The lower half of a television cabinet's back needs closing, to keep dust out and help hold the carcass square. 2,000 are needed a year.

- The sheet is held on all four sides in grooves 3.5 mm wide. Taking the floor groove's bottom as zero height, the upper groove's bottom is at 121.5 mm. The side grooves' bottoms are 788 mm to each side of the middle. All are 6 mm deep.
- Two anti-tip straps hang just behind it. Their wall screws, with 8 mm heads, sit 400 mm to each side of the middle at a height of 58 mm.
- Those screws are driven from inside the cabinet after the sheet is in place.
- Buyers will not check which way up it goes.

The grooves take a sheet of 3 mm MDF, and they hold it without any fixings. It is cut to 1574.4 x 120.7 mm, which leaves 0.8 mm of play in height and at each end, so it slides in easily.

The wall screws need a way through. A 20 mm hole in front of each one passes the 8 mm head and the driver. I put the holes at the sheet's half height, 60.35 mm, and at equal distances from its middle, so it works either way up. That puts them 2.35 mm off the screws, and there is still over 3 mm of room round the head.

The sheet is routed flat, holes first and outline last.

The model, in OpenSCAD:

```openscad
// Lower back.

$fn = 96;

WIDTH = 1600;
HEIGHT = 450;
BOARD = 18;
BASE_H = 120; // floor to the underside of the carcass
INSIDE_W = WIDTH - 2 * BOARD;
INSIDE_H = HEIGHT - BASE_H - 2 * BOARD;
RAIL_H = 75;
BACK_T = 3;
GROOVE_DEPTH = 6;
BACK_PLAY = 0.8;
GROOVE_END = INSIDE_W / 2 + GROOVE_DEPTH;
BACK_W = 2 * (GROOVE_END - BACK_PLAY);
BACK_H = (INSIDE_H - RAIL_H) / 2 + 2 * GROOVE_DEPTH - BACK_PLAY;
STRAP_X = 400;
DRIVER_HOLE = 20; // in the lower back, in front of each strap's free eye, for the wall's screw and its driver
HANDS = [-1, 1]; // left, right
EPS = 0.1;

module back() {
    difference() {
        translate([-BACK_W / 2, -BACK_T / 2, 0])
            cube([BACK_W, BACK_T, BACK_H]);
        for (hand = HANDS)
            translate([hand * STRAP_X, 0, BACK_H / 2])
                rotate([90, 0, 0])
                    cylinder(d = DRIVER_HOLE, h = BACK_T + 2 * EPS, center = true);
    }
}

back();
```
